Inside a servo motor, five panel plugs must stand ready for a drive board that closes over them, and their leads must stay off the winding and rotor.

z = 0 is the stator stack's rear end; seen from the rear, x is right and y up. Coil insulation reaches 41 mm radius. A ring board, 49/78 mm, ends at z = 9.9, with wire tails 0.6 higher. A bearing housing 43 mm across passes through the middle. The body's bore is 91 mm, and 1.8 mm leads run along it.

Plug ears rest at z = 19.6. Centres, screw spacings and angles: (−17, 26.5) 15.3, 0°; (−32, 0) 22.9, 90°; (32, −9.5) 15.7, 90°; (18, 30) 19.7, 150°; (22, −22) 9.7, 45°.

A bracket web spans z = 14.5 to 17.5, open at the plugs, with 3.4 mm holes at 37.5 mm radius, 20° and 225°. Lengths vary by 0.4 mm. Unplugging pulls the piece rearward. Three phase wires (radius 31, at 165°, 180°, 195°) and a sensor lead (radius 27.8, at −45°) pass through. 310 V, hot; 3,000 a year.

One moulded cap does both jobs. PBT with 30 % glass, in a V0 grade, suits live parts and takes thread-forming screws.

A 1.2 mm skirt stands on the stack outside the coil insulation and leaves about 3 mm to the body's bore for the leads. The deck's underside is at z = 10.7, 0.2 mm above the wire tails. A small foot ring rests on the board near its bore, and the 44.6 mm opening clears the bearing housing.

Ten towers, 4.8 mm at the top, hold the plugs' screws in 1.7 mm pilot holes. Five stays end 0.6 mm short of the web, more than the 0.4 mm variation, so the bracket never crushes the carrier. When the plugs are pulled apart, the stays meet the web and stop it. Two of them carry 3.3 mm pegs that set its angle.

The parting line and gate are on the skirt's outside, 2 mm above the foot, so no flash lies under the seat.

CAD program (CadQuery, mm):

```python
"""Lead carrier. Its skirt stands on the stack and its foot ring on the connection board; the towers carry the plugs.

Drawn in the motor's frame: z = 0 is the motor's front flange face, and the stack's rear end, the brief's z = 0, lies at z = 52.5.
x and y are the brief's, but SOCKETS gives places and angles as seen from the front, with x the other way; plug_screws turns them back.
"""

import math
import cadquery as cq

BODY_END = 76
LEAD_IN = 0.5
DRAFT_LIGHT = 1
SHEET = 0.5
SHEETS = 60
STACK_Z = 22.5
STACK = SHEET * SHEETS
INNER_CHEEK = (6.2, 8.3)
TAIL_END = 0.6
PCB = 1.6
STAR_Z = STACK_Z + STACK + INNER_CHEEK[1]
SENSOR_ANGLE = -45
SENSOR_HOLE_R = 27.8
PHASE_R = 31
PHASE_ANGLES = (165, 180, 195)
WEB = (-9, -6)
BOARD_BACK = 90.8
SOCKETS = {"Bus": ((17, 26.5), 0, 2, 7.62), "Phase": ((32, 0), 90, 3, 7.62), "Encoder": ((-32, -9.5), 90, 5, 2), "Signal": ((-18, 30), 30, 7, 2),
           "Sensor": ((-22, -22), -45, 2, 2)}
SOCKET_WALL = 0.6
SOCKET_ENDS = 3.9
MATED_H = 16.5
PLUG_EAR_AT = 2.5
PLUG_SCREW = (2.2, 6.5)
DECK_Z, DECK_T, DECK_BORE, DECK_CORNER = STAR_Z + PCB + TAIL_END + 0.2, 1.2, 44.6, 2
DECK_TOP = DECK_Z + DECK_T
SKIRT_R, DECK_FOOT_R, DECK_HOLE = 41.1, 25, 2.4
SKIRT_PARTING = 2  # parting line and gate lie on the skirt's free outside, this far from the foot that seats
CARRIER_PLAY = 0.6  # stays and plugs end this short of the bracket and the sockets' floors, since the stack's length varies
TOWER_D, TOWER_PILOT, TOWER_TOP = 4.8, 1.7, BOARD_BACK - PCB - MATED_H - CARRIER_PLAY
STAY_R, STAY_D, STAY_ANGLES = 37.5, 4.4, (20, 225, 98, 147, 288)  # the stays meet the bracket when the cover is pulled off; the first two have pegs that clock the carrier
PEG_D = 3.3


def lean(height, angle):
    return height * math.tan(math.radians(angle))


def polar(r, angle):
    return r * math.cos(math.radians(angle)), r * math.sin(math.radians(angle))


STAYS = [polar(STAY_R, angle) for angle in STAY_ANGLES]
PEGS = STAYS[:2]
PHASE_LEADS = [polar(PHASE_R, angle) for angle in PHASE_ANGLES]
SENSOR_WAY = polar(SENSOR_HOLE_R, SENSOR_ANGLE)


def ear_reach(name):
    at, turn, pins, pitch = SOCKETS[name]
    return ((pins - 1) * pitch + SOCKET_ENDS) / 2 - SOCKET_WALL + PLUG_EAR_AT


def plug_screws(name):
    """Where a plug's two screws stand in the motor's frame."""
    (x, y), turn, pins, pitch = SOCKETS[name]
    return [(-x - dx, y + dy) for dx, dy in (polar(ear_reach(name), turn + side) for side in (0, 180))]


foot, stop, bore, outside = STACK_Z + STACK, BODY_END + WEB[0] - CARRIER_PLAY, DECK_BORE / 2, SKIRT_R + DECK_T
flare, board = lean(DECK_Z - foot, DRAFT_LIGHT), STAR_Z + PCB
towers = [place for name in SOCKETS for place in plug_screws(name)]

# skirt, deck and foot ring
body = (
    cq.Workplane("XZ")
    .polyline([(SKIRT_R, DECK_Z), (SKIRT_R + flare, foot), (outside + flare - lean(SKIRT_PARTING, DRAFT_LIGHT), foot), (outside + flare, foot + SKIRT_PARTING),
               (outside, DECK_TOP), (bore, DECK_TOP), (bore, DECK_Z), (DECK_FOOT_R, DECK_Z), (DECK_FOOT_R, board), (DECK_FOOT_R + 1, board),
               (DECK_FOOT_R + 1, DECK_Z)])
    .close()
    .revolve(360, (0, 0, 0), (0, 1, 0))
    .edges("%CIRCLE").filter(lambda e: abs(e.radius() - SKIRT_R) < 0.01).fillet(DECK_CORNER - DECK_T)
    .faces(">Z").edges(cq.selectors.RadiusNthSelector(-1)).fillet(DECK_CORNER)
)

# towers, stays and the leads' holes, all from the deck's top
body = (
    body.copyWorkplane(cq.Workplane("XY", origin=(0, 0, DECK_TOP)))
    .pushPoints(towers)
    .circle(TOWER_D / 2 + lean(TOWER_TOP - DECK_TOP, DRAFT_LIGHT))
    .extrude(TOWER_TOP - DECK_TOP, taper=DRAFT_LIGHT)
    .pushPoints(STAYS)
    .circle(STAY_D / 2)
    .extrude(stop - DECK_TOP, taper=DRAFT_LIGHT)
    .pushPoints([*PHASE_LEADS, SENSOR_WAY])
    .circle(DECK_HOLE / 2)
    .cutBlind(-DECK_T)
)

# pilot holes for the plugs' screws
body = (
    body.copyWorkplane(cq.Workplane("XY", origin=(0, 0, TOWER_TOP)))
    .pushPoints(towers)
    .circle(TOWER_PILOT / 2)
    .cutBlind(-PLUG_SCREW[1])
)

pegs = (
    cq.Workplane("XY", origin=(0, 0, stop))
    .pushPoints(PEGS)
    .circle(PEG_D / 2)
    .extrude(BODY_END + WEB[1] - stop)
    .faces(">Z").edges().chamfer(LEAD_IN)
)

result = body.union(pegs)
```
